- Handle that turns a cabinet door's latch by 90 degrees and then pulls the door open. It also houses the lock.
- Datum: the pivot, on the door's face; y up, z out from the door, in mm.
- Spindle: 10 mm in diameter, knurled, reaching to z 20. A 3 mm cross pin runs through both at z 10.
- Lock at y -13: barrel 12 mm in diameter and 24 long, under a 15 mm collar that seats at z 49.5. Its 9 mm plug runs on down to the door and needs a bearing close to it.
- The door's edge is 29 mm to the left of the pivot.
- Hand force: up to 40 N, 117 mm from the pivot, turning or pulling.
- Gloved fingers; 45 °C; ethanol.
- 1,500 a year.

Two deep seats, a grip and a smooth outside in one piece call for moulding, and 1,500 a year carries the tool. PA6 with 30 % glass is stiff and bears ethanol.

The lever runs from 19 mm above the pivot to 137 mm below, so the hand has its 117 mm arm. It is 33 mm wide, 27 at the tip. The face slopes 7 degrees towards the door, and the 15 mm deep grip leaves 21 to 35 mm for fingers behind it.

The body is cored from the door side, with walls of about 3 mm, draft and rounded inner corners. Bosses stay round spindle and lock, and those seats are drilled to size after moulding. The plug bears in the last 4 mm before the door.

Pulling with 40 N puts 40 x 95 = 3,800 N mm on the grip's root. That open channel has about 320 mm³, so it sees 12 MPa.

The model, in FreeCAD:

```python
"""Lever."""

import FreeCAD as App
import Part
from FreeCAD import Vector
from math import atan, cos, pi, radians, sin, sqrt, tan

LEVER_W, LEVER_TIP_W, LEVER_UP, LEVER_DOWN, NECK_DOWN = 33, 27, 19, 137, 22
LEVER_OUT, LEVER_SLOPE, GRIP_T, LEVER_WALL, LEVER_FILLET, LEVER_GAP = 55, 7, 15, 2.5, 1.5, 0.4
LOCK_DROP = 13
LOCK_D = 12
LOCK_SEAT = 49.5
LOCK_L = 24
PLUG_D = 9
PLUG_LAND = 4
SPINDLE_D = 10
SPINDLE_SEAT = 20
CROSS_D = 3
CROSS_Z = 10
TAPER = tan(radians(0.6))


def round_bar(d, z0, z1, at=(0, 0)):
    return Part.makeCylinder(d / 2, z1 - z0, Vector(*at, z0))


def turned(profile):
    points = [Vector(x, 0, z) for x, z in profile]
    face = Part.Face(Part.makePolygon(points + points[:1]))
    return face.revolve(Vector(0, 0, 0), Vector(0, 0, 1), 360)


def across(profile):
    """Prism over the lever's whole width from a (y, z) profile."""
    points = [Vector(-LEVER_W, y, z) for y, z in profile]
    face = Part.Face(Part.makePolygon(points + points[:1]))
    return face.extrude(Vector(2 * LEVER_W, 0, 0))


def above_face(offset=0):
    """Block above the sloping lever face."""
    block = Part.makeBox(200, 400, 100, Vector(-100, -300, offset))
    place = App.Placement(Vector(0, LEVER_UP, LEVER_OUT), App.Rotation(Vector(1, 0, 0), LEVER_SLOPE))
    return block.transformed(place.toMatrix())


def lever_outline(inset, draft, z):
    """Outline at height z, with its sides moved in by draft."""
    wide, tip = LEVER_W / 2 - inset, LEVER_TIP_W / 2 - inset
    bend = -NECK_DOWN - 8
    lean = atan((wide - tip) / (bend - inset + LEVER_DOWN))

    # corner arcs stay concentric as the sides move in
    r_up, r_down = 14 - inset, 9 - inset
    up = Vector(wide - r_up, LEVER_UP - inset - r_up, z)
    y = inset - LEVER_DOWN + r_down
    down = Vector(wide + (y - bend) * tan(lean) - r_down / cos(lean), y, z)
    r_up, r_down = r_up - draft, r_down - draft

    def on_arc(centre, r, angle):
        return centre + Vector(r * cos(angle), r * sin(angle), 0)

    right = [
        on_arc(up, r_up, pi / 2),
        on_arc(up, r_up, pi / 4),
        on_arc(up, r_up, 0),
        Vector(wide - draft, bend + draft * tan(lean / 2), z),
        on_arc(down, r_down, -lean),
        on_arc(down, r_down, -(lean + pi / 2) / 2),
        on_arc(down, r_down, -pi / 2),
    ]
    left = [Vector(-p.x, p.y, p.z) for p in right]
    return Part.Wire([
        Part.Arc(right[0], right[1], right[2]).toShape(),
        Part.LineSegment(right[2], right[3]).toShape(),
        Part.LineSegment(right[3], right[4]).toShape(),
        Part.Arc(right[4], right[5], right[6]).toShape(),
        Part.LineSegment(right[6], left[6]).toShape(),
        Part.Arc(left[6], left[5], left[4]).toShape(),
        Part.LineSegment(left[4], left[3]).toShape(),
        Part.LineSegment(left[3], left[2]).toShape(),
        Part.Arc(left[2], left[1], left[0]).toShape(),
        Part.LineSegment(left[0], right[0]).toShape(),
    ])


def boss_outline(grow, z):
    r = SPINDLE_D / 2 + 2.5 + grow
    half = (LOCK_D + 3) / 2 + grow
    reach = NECK_DOWN - LOCK_DROP - 0.5 + grow
    high, low = -LOCK_DROP + reach, -LOCK_DROP - reach
    x = sqrt(r ** 2 - high ** 2)
    arc = Part.Arc(Vector(x, high, z), Vector(0, r, z), Vector(-x, high, z)).toShape()
    lines = Part.makePolygon([
        Vector(-x, high, z), Vector(-half, high, z), Vector(-half, low, z),
        Vector(half, low, z), Vector(half, high, z), Vector(x, high, z),
    ])
    return Part.Wire([arc] + lines.Edges)


drilled = True

fall = tan(radians(LEVER_SLOPE))
under = lambda y: (y, LEVER_OUT - GRIP_T + (y - LEVER_UP) * fall)

inset = LEVER_WALL + 0.5
hollow = Part.makeLoft([lever_outline(inset, 0, 0), lever_outline(inset, LEVER_OUT * TAPER, LEVER_OUT)], True, True)
hollow = hollow.cut(above_face(-LEVER_WALL - 0.5))
# the neck's lower wall
hollow = hollow.cut(across([(-NECK_DOWN, 0), (2.2 - NECK_DOWN, 0), (2.8 - NECK_DOWN, LEVER_OUT), (-0.6 - NECK_DOWN, LEVER_OUT)]))
hollow = hollow.makeFillet(LEVER_FILLET, [e for e in hollow.Edges if 1 <= e.CenterOfMass.z <= LEVER_OUT])
# bosses for spindle and lock
hollow = hollow.cut(Part.makeLoft([boss_outline(0, 0), boss_outline(LEVER_OUT * TAPER, LEVER_OUT)], True, True))

# the blank's flat top lies 1 mm above the sloping face's highest edge before it is trimmed
part = Part.makeLoft([
    lever_outline(0, (LEVER_OUT - LEVER_GAP) * TAPER, LEVER_GAP),
    lever_outline(0, -TAPER, LEVER_OUT + 1),
], True, True)
part = part.cut(above_face())
top = max(part.Faces, key=lambda f: f.CenterOfMass.z)
part = part.makeFillet(2.5, top.Edges)
# room for the fingers
part = part.cut(across([(-NECK_DOWN, 0), (-NECK_DOWN - 0.5, under(-NECK_DOWN)[1]), under(-LEVER_DOWN - 5), (-LEVER_DOWN - 5, 0)]))
part = part.cut(hollow)
part = part.cut(turned([(0, 0), (4.9, 0), (4.3, LEVER_OUT - 6), (0, LEVER_OUT - 6)]))
lock = turned([(0, 0), (4.5, 0), (4.45, PLUG_LAND), (5.35, PLUG_LAND), (5.8, LOCK_SEAT), (7.6, LOCK_SEAT), (7.7, LEVER_OUT), (0, LEVER_OUT)])
part = part.cut(lock.translated(Vector(0, -LOCK_DROP, 0)))
if drilled:
    part = part.cut(round_bar(SPINDLE_D, 0, SPINDLE_SEAT))
    part = part.cut(round_bar(LOCK_D, LOCK_SEAT - LOCK_L, LOCK_SEAT, (0, -LOCK_DROP)))
    part = part.cut(round_bar(PLUG_D + 0.2, 0, PLUG_LAND, (0, -LOCK_DROP)))  # bears the plug close to its tail
    part = part.cut(Part.makeCylinder(CROSS_D / 2, 2 * LEVER_W, Vector(-LEVER_W, 0, CROSS_Z), Vector(1, 0, 0)))

result = part.removeSplitter()
Part.show(result)
```
